The moving jaw of a rope brake, for one rope of 8.9 to 11 mm. Tension in the rope wrapped round it must turn it clockwise and pinch the rope on a fixed face.

Datum: axle centre on the rear plate; x right, y up, z forward; angles anticlockwise.

- Face: 25.1 mm away, square to the ray at -32 degrees. Gap: 13 to 14 mm open, about 4 mm shut.
- Axle 7.9 mm; washer up to z = 0.5; axle collar, 10 mm wide, from z = 12.9; front plate at 15.5.
- Return spring: 15.8 mm wide, 13 mm inside, up to z = 9.5; its leg pushes at 225 degrees.
- Open stop: plate edge at y = 17.5, x = -46 to -48.
- Shut stop: plate edge along the 103 degree ray, 3.25 mm clockwise of it, 17 to 21 mm out.
- A release handle pivots behind it, 36.5 mm out at 144 degrees when open, on the 7.8 mm sleeve of a cap that winds the handle's spring. The cap's 6.4 mm key, 1.6 mm long with one flat 2.7 mm left of its centre, stands in the jaw; a 3.9 mm pin holds it.
- The handle carries a 6.5 mm ring, 12 mm from its pivot, at z = -3.2 to 0. From 175 degrees it swings 182 degrees anticlockwise, and the jaw must stop it at both ends. To free the rope it levers on the shut stop's edge, a hook whose flat ends 27.7 mm out.
- The rear plate, 3 mm thick, is cut out between the two stops, for the ring and the jaw's back.

Strand 4 kN, pinch 8 kN. Grit, rain, low weight; 200,000 a year.

Gritty rope under an 8 kN pinch wants hard, rustproof metal, so I use stainless 420. At this volume investment casting gives the whole shape at once; only the bores and the collar's seat are cut.

The wedge reaches 11.3 mm toward the face when open and 21.2 mm after 55 degrees, which makes the gap 13.9 and 3.9 mm. The grooved lobe lies off the axle's centre, so rope tension turns the cam.

Solid steel would be heavy. The lobe is hollow from behind, with 1.5 mm walls, round an 11 mm hub and a chamber for the spring. A web from wedge to lug carries the pinch past this chamber, and a rib at 225 degrees takes the spring's leg.

A flat arm reaches out to the handle's pivot, with a socket for the key, and a raised guide on it keeps the incoming rope in line. On its back a wall meets the open stop and stops the handle's ring at both ends of its swing, and the lug meets the shut stop. The collar's seat at 12.7 mm leaves 0.2 mm of end play.

CAD program (CadQuery, mm):

```python
"""Cam."""

import cadquery as cq
from math import cos, hypot, radians, sin, sqrt, tan


def at(way, x, y=0, about=(0, 0)):
    """The point x along a direction and y to its left."""
    c, s = cos(radians(way)), sin(radians(way))
    return about[0] + x * c - y * s, about[1] + x * s + y * c


WASHER_T = 0.5
GAP = 15.5  # between the plates
PLAY, RUN = 0.2, 0.1
ARM, ARM_WAY = 36.5, 144
PIVOT = at(ARM_WAY, ARM)  # the handle pin, from the axle
HORN = 17.5  # the cam's open stop, above the axle
CAM_TRAVEL = 55
HANDLE_TRAVEL = 182
STUD_R = 12
STUD_WAY = 175
RING_D = 6.5
HEEL_R = hypot(*at(STUD_WAY + HANDLE_TRAVEL, STUD_R, about=PIVOT)) + RING_D / 2  # this wall of the cam keeps the ring on the hook's flat
HOOK_WAY = 103
LUG_WAY = HOOK_WAY + CAM_TRAVEL
LUG = [(*at(LUG_WAY, x, y), 0.3) for x, y in ((17.3, -RING_D / 2), (20.8, -RING_D / 2), (23.3, 3.5), (21, 7))]  # meets the hook and caps the pinch
SPRING_WIRE, SPRING_BEND = 1.4, 2
SPRING_RIB_WAY = 225
WEDGE = [(2.5, -13.5, 7), (13.3, -0.5, 8), (13.7, 5.5, 6), (18.3, 14, 4), (12, 19, 5), (9.5, 24.5, 6)]
LOBE = [(-11.5, 32.5, 6), (-24.5, 15.5, 20), (-24.5, -13.5, 21.5), *WEDGE]
CAM = [(-11.5, 32.5, 15), (-45, 32.5, 5), (-49, 22, 20), (-46.5, 12, 4), (-14.5, -13.5, 20), *WEDGE]
STEP = [(-15, 34, 0), (-15, 31, 0.7), (-44.2, 31, 3.5), (-47.4, 22, 18), (-45.4, 14.5, 0.7), (-52, 12.8, 0), (-52, 34, 0)]  # the ledge round the arm's floor
WAIST = [(-11.5, 30.5, 5), (-23.5, 15, 19), (-23.5, -12.5, 20.5), (2.5, -12.5, 7), (37.5, 30.5, 2)]  # bottom of the rope groove
PANEL = [(-11, 30.5, 4.5), (-22.5, 15, 18), (-22.5, -11.7, 19.5), (0.5, -11.7, 3), (16.2, 13.5, 2), (10.5, 18, 7), (8, 23.3, 4)]
GUIDE = [(-43.5, 27.9, 0.7), (-34.7, 27.9, 3), (-37.2, 19, 30), (-38.5, 6.2, 2.6), (-44.6, 11.1, 0.7),
         (-43.6, 12.3, 0.7), (-39.7, 9.1, 1.3), (-38.7, 19.2, 30), (-36.7, 26.4, 1.5), (-43.5, 26.4, 0.7)]
HOLLOW = [(-10.5, 29, 3.5), (-22, 14.5, 17.5), (-22, -11, 19), (1.8, -11, 5.5), (11.7, 1, 6), (12.2, 6, 7),
          (15.4, 13.2, 2.5), (10.5, 17.5, 6.5), (8.4, 23.3, 4.5), (-6.7, 29, 5)]
CAM_BACK, LEDGE, FLOOR, FACE, GUIDE_TOP, RIM = WASHER_T, 1.5, 2, 13, 13.5, 14.1
CAM_HEEL = -2.2  # the wall on its back reaches into the base plate's cut-out
CAM_WALL, RIB_T, HUB_D, CHAMBER_R, ROOF = 1.5, 1.5, 11, 8.6, 10
COLLAR_SEAT, SEAT_D = 12.7, 10.6
BOSS_R = 5.2
KEY_D, KEY_FLAT, KEY_L, KEY_PLAY = 6.4, 2.7, 1.6, 0.15  # one flat, so that the cap fits only with its spring wound right
KEY_FLOOR = CAM_HEEL + KEY_L + PLAY
AXLE_BORE = 8
PIN_BORE = 4
PIN_HEAD_R = 3.15
PIN_SEAT = 1


def outline(corners, z=0):
    """A closed profile at a level, from corners given as x, y and radius."""
    profile = cq.Workplane(origin=(0, 0, z))
    for k, (x, y, r) in enumerate(corners):
        corner = cq.Vector(x, y)
        back = (cq.Vector(*corners[k - 1][:2]) - corner).normalized()
        ahead = (cq.Vector(*corners[(k + 1) % len(corners)][:2]) - corner).normalized()
        half = back.getAngle(ahead) / 2
        start = corner + back * (r / tan(half))
        end = corner + ahead * (r / tan(half))
        profile = profile.lineTo(start.x, start.y) if k else profile.moveTo(start.x, start.y)
        if r:
            middle = corner + (back + ahead).normalized() * (r / sin(half) - r)
            profile = profile.threePointArc((middle.x, middle.y), (end.x, end.y))
    return profile.close()


def inner_edges(body, z):
    """The edges of the opening in the level face at z."""
    face = body.faces("|Z").filter(lambda f: abs(f.Center().z - z) < 1e-4).val()
    return body.newObject(face.innerWires()[0].Edges())


def rope_groove():
    """The room over the cam's arm and round its lobe."""
    height = RIM - RUN - FLOOR
    room = (
        cq.Workplane(origin=(0, 0, FLOOR))
        .rect(150, 150)
        .extrude(height)
        .cut(outline(WAIST, FLOOR).extrude(height))
    )
    room = inner_edges(room, FLOOR).fillet(2)
    return inner_edges(room, RIM - RUN).fillet(4.5)


def rope_guide():
    guide = (
        cq.Workplane(origin=(0, 0, CAM_BACK))
        .rect(150, 150)
        .extrude(FLOOR - CAM_BACK)
        .union(outline(GUIDE, FLOOR).extrude(GUIDE_TOP - FLOOR))
    )
    guide = inner_edges(guide, FLOOR).fillet(1.2)
    upright = cq.Plane(origin=(-40, 19, 0), xDir=(*at(-7, 1), 0), normal=(*at(-7, 0, -1), 0))
    slope = (  # its ends slope down as gussets
        cq.Workplane(upright)
        .polyline([(-4.8, FLOOR + 1.3), (0.5, RIM), (-9, RIM)])
        .close()
        .extrude(15, both=True)
    )
    return (
        guide.cut(slope)
        .faces()
        .filter(lambda f: f.normalAt().z > 0.1 and f.Center().z > 2 * FLOOR)
        .edges()
        .filter(lambda e: e.BoundingBox().zmax > 2 * FLOOR)
        .fillet(0.5)
        .intersect(outline(CAM).extrude(GAP))
    )


def rib(start, way):
    return (
        cq.Workplane()
        .rect(45, RIB_T, centered=(False, True))
        .extrude(FACE)
        .rotate((0, 0, 0), (0, 0, 1), way)
        .translate((*start, 0))
    )


SPRING_RIB = at(SPRING_RIB_WAY, 0, (RIB_T + SPRING_WIRE) / 2 - SPRING_BEND)


def cam_hollow():
    """The room in the lobe. A web from wedge to lug carries the pinch past the spring, into a thick roof round the hub."""
    room = (
        outline(HOLLOW)
        .extrude(FACE)
        .cut(rib((-17, 8.7), 8))
        .cut(rib(SPRING_RIB, SPRING_RIB_WAY))
        .cut(outline(LUG).extrude(FACE))
        .faces("<Z")
        .wires()
        .toPending()
        .offset2D(-1)
        .offset2D(1)
        .extrude(FACE - CAM_WALL, combine=False)
        .faces(">Z")
        .edges()
        .fillet(0.8)
    )
    roof = cq.Solid.makeCone(8.8, 10.2, FACE - CAM_WALL - ROOF, cq.Vector(0, 0, ROOF))
    chamber = (  # for the spring
        cq.Workplane()
        .circle(CHAMBER_R)
        .extrude(ROOF)
        .faces(">Z")
        .edges()
        .fillet(0.8)
        .intersect(outline(HOLLOW).extrude(FACE))
    )
    hub = cq.Workplane().circle(HUB_D / 2).extrude(FACE)
    return (
        room.cut(roof)
        .union(chamber)
        .cut(hub)
        .edges("%CIRCLE")
        .filter(lambda e: abs(e.radius() - HUB_D / 2) < 1e-4 and abs(e.Center().z - ROOF) < 1e-4)
        .fillet(0.8)
    )


def cam_heel():
    """The wall on the back of the arm: it rests on the horn, and stops the ring at both ends of its track."""
    height = CAM_BACK - CAM_HEEL
    wall = outline([(-60, HORN, 0), (-45.7, HORN, 0), (*at(STUD_WAY, 16.5, -RING_D / 2, PIVOT), 3), (*at(STUD_WAY, 0, -RING_D / 2, PIVOT), 0),
                    (-13, 20, 0), (-13, 40, 0), (-60, 40, 0)], CAM_HEEL).extrude(height)
    slot = outline([(-14, 9.6, 3), (-15.3, 6.2, 0.7), (9.5, 4, 2), (15, 7.5, 0.6), (15, 9.6, 0.6)], CAM_HEEL).extrude(height)
    return (
        wall.cut(cq.Workplane(origin=(0, 0, CAM_HEEL)).circle(HEEL_R).extrude(height))
        .intersect(outline(CAM, CAM_HEEL).extrude(height))
        .cut(slot.translate((*PIVOT, 0)))
        .union(cq.Workplane(origin=(*PIVOT, CAM_HEEL)).circle(BOSS_R).extrude(height))
        .union(outline(LUG, CAM_HEEL).extrude(height))
    )


def cap_key(play):
    r, flat = KEY_D / 2 + play, KEY_FLAT + play
    y = sqrt(r**2 - flat**2)
    return (
        cq.Workplane(origin=(*PIVOT, CAM_HEEL))
        .moveTo(-flat, -y)
        .threePointArc((r, 0), (-flat, y))
        .close()
    )


cam = (
    outline(LOBE, CAM_BACK)
    .extrude(RIM - CAM_BACK)
    .cut(outline(PANEL, FACE).extrude(RIM - FACE))
    .edges("not |Z")
    .filter(lambda e: e.Center().z > FLOOR)
    .fillet(0.5)
)
name_panel = (
    cq.Workplane()
    .rect(16.5, 5)
    .extrude(-0.2)
    .edges("|Z")
    .fillet(0.8)
    .rotate((0, 0, 0), (0, 0, 1), -14)
    .translate((-1, 20.5, FACE))
)
cam = (
    cam.cut(name_panel)
    .union(outline(CAM, CAM_BACK).extrude(GAP / 2))
    .cut(rope_groove())
    .union(rope_guide())
    .cut(outline(STEP, LEDGE).extrude(FLOOR - LEDGE))
)

# round the step, the ledge and the arm's floor; each fillet runs on along its tangent neighbours
marks = [cq.Vertex.makeVertex(*p) for p in ((-30, 31, FLOOR), (-30, 32.5, LEDGE), (-30.5, -0.75, FLOOR))]
cam = cam.edges().filter(lambda e: any(e.distance(m) < 0.01 for m in marks)).fillet(0.4)

# ejector's mark
cam = cam.copyWorkplane(cq.Workplane(origin=(-42.7, 19.3, FLOOR))).hole(4.5, 0.1)

cam = (
    cam.cut(cam_hollow())
    .union(cam_heel())
    .cut(cap_key(KEY_PLAY).extrude(KEY_FLOOR - CAM_HEEL))  # socket that keys the handle cap
)
cam = cam.copyWorkplane(cq.Workplane(origin=(*PIVOT, FLOOR))).cboreHole(PIN_BORE, 2 * (PIN_HEAD_R + 0.5), FLOOR - PIN_SEAT)
cam = cam.copyWorkplane(cq.Workplane(origin=(0, 0, FACE))).cboreHole(AXLE_BORE, SEAT_D, FACE - COLLAR_SEAT)

result = cam
```
